Inside a drive housing, a link swings in an open slot at the front while gears turn behind it. I need a partition that keeps spray and fingers out of the gears.

Depths count from the housing's front: the link's pivot reaches 82 mm, and the gear's hub starts at 90 mm. Other positions count from the housing's middle and the carriage's top, x towards the die. The side walls' inner faces are at x ±197 and the roof's underside at z 368. Left of x -63 the roof becomes a rolled corner of 137 mm inner radius about (-63, 240). Beside the slot the roof, this corner and the left wall start 88 mm deep. The wall at x 197 has a service opening, 30 to 135 mm deep and from z 52 to 335, closed by a panel whose inner face is at x 203.

Through the partition pass the 50 mm main shaft at (107, 99), a fixed 36 mm sleeve at (-115, 281), and a cable bundle at (-120, 43) in a grommet for a 25 mm hole. A boring head and a 75 mm bearing must also pass at the shaft, from behind. It carries no working load. 200 a year.

Only 8 mm separates the link's pivot from the gear's hub, which rules out a folded or ribbed guard. A flat 3 mm sheet of S235 fits. Set 84 to 87 mm deep, it clears the pivot by 2 mm and the hub by 3 mm. It is laser-cut and welded in, with no bends or tooling.

The outline follows the walls and roof. The rounded corner has a 132 mm radius, so the sheet's edge stays within the rolled corner's outline. It stands 1 mm in front of that corner, and of the roof and left wall beside the slot, and a bead of sealant closes the slit along all three.

The hole at the shaft is 80 mm: the 75 mm bearing passes with 2.5 mm all round, and the bearing seat in front can be bored after welding. The sleeve's hole is 40 mm, which leaves 2 mm round it for weld distortion. The cable hole is 25 mm for its grommet, since a bare laser-cut edge would wear the tubes.

The sheet can't reach down to the carriage, because the slide's fixed cover runs through between carriage and housing, with its top at z 10. The lower edge lies at z 13, so the sheet travels 3 mm above the cover. The cover sags by 2.3 mm between its ends, which makes the slit 5.3 mm at most. Behind a slot of 4 to 6 mm ISO 13857 asks for 10 mm, and the gear's lowest teeth turn 18 mm behind the sheet, out of a finger's reach. An edge at z 15 would leave up to 7.3 mm, and for that the standard asks for 20 mm.

Spray would still pass under the edge. A strip of 1 mm rubber, 394 mm long and 17 mm high, is stuck to the sheet's front after painting. It hangs 7 mm below the edge and wipes the cover, even where that sags. At each wall a 3 mm slit past the cover's edge stays open, but no gear stands in line with it.

At the service opening, a 6 mm gap between the sheet's edge and the panel would let spray past. I ask the panel's designer for a strip of sponge rubber, 8 mm thick, 15 mm wide and 283 mm long, stuck inside the panel in line with the sheet. The sheet's edge presses it to 6 mm, which closes the gap over the opening's height.

Spray would also get through the holes, which stay open by 15 mm round the shaft and 2 mm round the sleeve. Two 3 mm felt rings, each 20 mm wider than its hole and stuck on once the bearing is in, close them: one of 50 mm bore on the sheet's front at the shaft, and one of 36 mm bore on its back at the sleeve, clear of the link's pivot.

CAD program (CadQuery, mm):

```python
"""Gear guard. Y counts from the sheet's front face, which lies 84 mm deep, and Z from 200 mm below the carriage's top."""

import cadquery as cq

A, D = (-115, 481), (107, 299)
PIN_SHANK = 36
HOUSING_HALF = 203
HOUSING_TOP = 580
HOUSING_R = 140
WALL_T = 6
ROOF_T = 12
GUARD_T = 3
INNER_HALF = HOUSING_HALF - WALL_T
GUARD_BOTTOM = 213  # travels 3 above the slide's fixed cover; a rubber lip on the front wipes it
LOOM_HOLE_AT = (-120, 243)
LOOM_HOLE = 25
GUARD_WAY = 80

top, corner_x = HOUSING_TOP - ROOF_T, HOUSING_R - HOUSING_HALF
guard_top = HOUSING_TOP - GUARD_T
guard_r = HOUSING_R - WALL_T - 2

guard = (  # its hole at D passes the boring head and the front bearing
    cq.Workplane("XZ")
    .moveTo(-INNER_HALF, GUARD_BOTTOM)
    .lineTo(INNER_HALF, GUARD_BOTTOM)
    .lineTo(INNER_HALF, top)
    .lineTo(corner_x, top)
    .lineTo(corner_x, guard_top)
    .lineTo(-INNER_HALF + guard_r, guard_top)
    .tangentArcPoint((-INNER_HALF, guard_top - guard_r), relative=False)
    .close()
    .pushPoints([D]).circle(GUARD_WAY / 2)
    .pushPoints([A]).circle((PIN_SHANK + 4) / 2)
    .pushPoints([LOOM_HOLE_AT]).circle(LOOM_HOLE / 2)
    .extrude(-GUARD_T)
)

result = guard
```
